Three bladder accumulators deliver a burst of oil to a press cylinder. This part carries them and joins them to their valve.

Places along it from its middle, heights from its foot, which is welded to a steel deck:
- Accumulators, 430 kg each, on top at −260, 200 and 660 mm: G2 nipples 30 mm long, 40 mm bore.
- Main valve on top at −700 mm: 68 mm inlet, M16 screws on 180 x 100 mm.
- Supply at the −820 mm end, 60 mm high: G2 1/2 nipple 25 mm long.
- Servo line on one side at −520 mm, 60 mm high: G1.
- A steel post, 80 mm square, is welded on top at −530 mm.
- Oil at 160 bar, relief at 180 bar; 1010 L/min, below 5 m/s.
- 40 a year.

A pipe with welded branches would put pressure welds under 1.3 t of accumulators. A solid block needs none: every passage is drilled, and the threads are cut in the same metal.

The flow sets the main drilling. At 70 mm, 1010 L/min moves at 4.4 m/s. It enters from the supply end and stops 25 mm past the last accumulator, so the far end needs no plug.

The block is S355, 140 x 140 x 1640 mm. The drilling lies 60 mm up, which leaves deeper metal above it for the G2 threads and the valve's 40 mm deep M16 holes. The thinnest outside wall is under the supply thread, 22 mm. At 180 bar, reckoned as a thick ring of 37.6 mm inside and 60 mm outside radius, it sees about 18 x (60² + 37.6²) / (60² − 37.6²) = 41 N/mm² at the thread.

Each accumulator has its own 40 mm bore down to the main drilling, the valve a 68 mm one and the servo line 25 mm. S355 also welds to deck and post.

CAD program (CadQuery, mm):

```python
"""Accumulator header."""

import cadquery as cq

G_ONE = (33.25, 2.309)
G_TWO = (59.61, 2.309)
G_FIVE_HALF = (75.18, 2.309)
PORT_RUN_OUT = 5
SHOT_LINE = 70
GALLERY_OVERRUN = 25
OIL_PORT_DEEP = 19
HEADER = (1640, 140, 140)
HEADER_GALLERY = (SHOT_LINE, 60)
ACCUMULATORS = [(200 + i * 460, 0) for i in (-1, 0, 1)]
ACCUMULATOR_BORE = 40
SERVO_FEED = (-520, HEADER_GALLERY[1])
SHOT_VALVE_X = -700
SHOT_VALVE_SCREWS = (180, 100)


def tap_drill(d, pitch):
    return round((d - pitch) * 20) / 20


def port(points, size, deep):
    """A pipe thread (diameter, pitch) that goes so deep from a face, and the tap drill's run-out behind it."""
    return points.cboreHole(tap_drill(*size), size[0], deep, deep + PORT_RUN_OUT)


(long, deep, high), (d, z) = HEADER, HEADER_GALLERY
part = cq.Workplane("XY").box(long, deep, high, centered=(True, True, False))

# G2 ports
part = port(part.faces(">Z").workplane(origin=(0, 0, 0)).pushPoints(ACCUMULATORS), G_TWO, 35)
part = (
    part.faces(">Z").workplane(origin=(0, 0, 0))
    .pushPoints(ACCUMULATORS)
    .hole(ACCUMULATOR_BORE, high - z)
)

gallery_length = ACCUMULATORS[-1][0] + GALLERY_OVERRUN + long / 2
part = part.faces("<X").workplane(origin=(0, 0, z)).hole(d, gallery_length)
part = port(part.faces("<X").workplane(origin=(0, 0, z)), G_FIVE_HALF, 30)  # G2 1/2 inlet

part = part.faces(">Z").workplane(origin=(SHOT_VALVE_X, 0, 0)).hole(d - 2, high - z)
part = (
    part.faces(">Z").workplane(origin=(SHOT_VALVE_X, 0, 0))
    .rarray(*SHOT_VALVE_SCREWS, 2, 2)
    .hole(16, 40)
)

servo_origin = (SERVO_FEED[0], 0, SERVO_FEED[1])
part = part.faces(">Y").workplane(origin=servo_origin).hole(25, deep / 2)
part = port(part.faces(">Y").workplane(origin=servo_origin), G_ONE, OIL_PORT_DEEP)  # G1 port

result = part
```
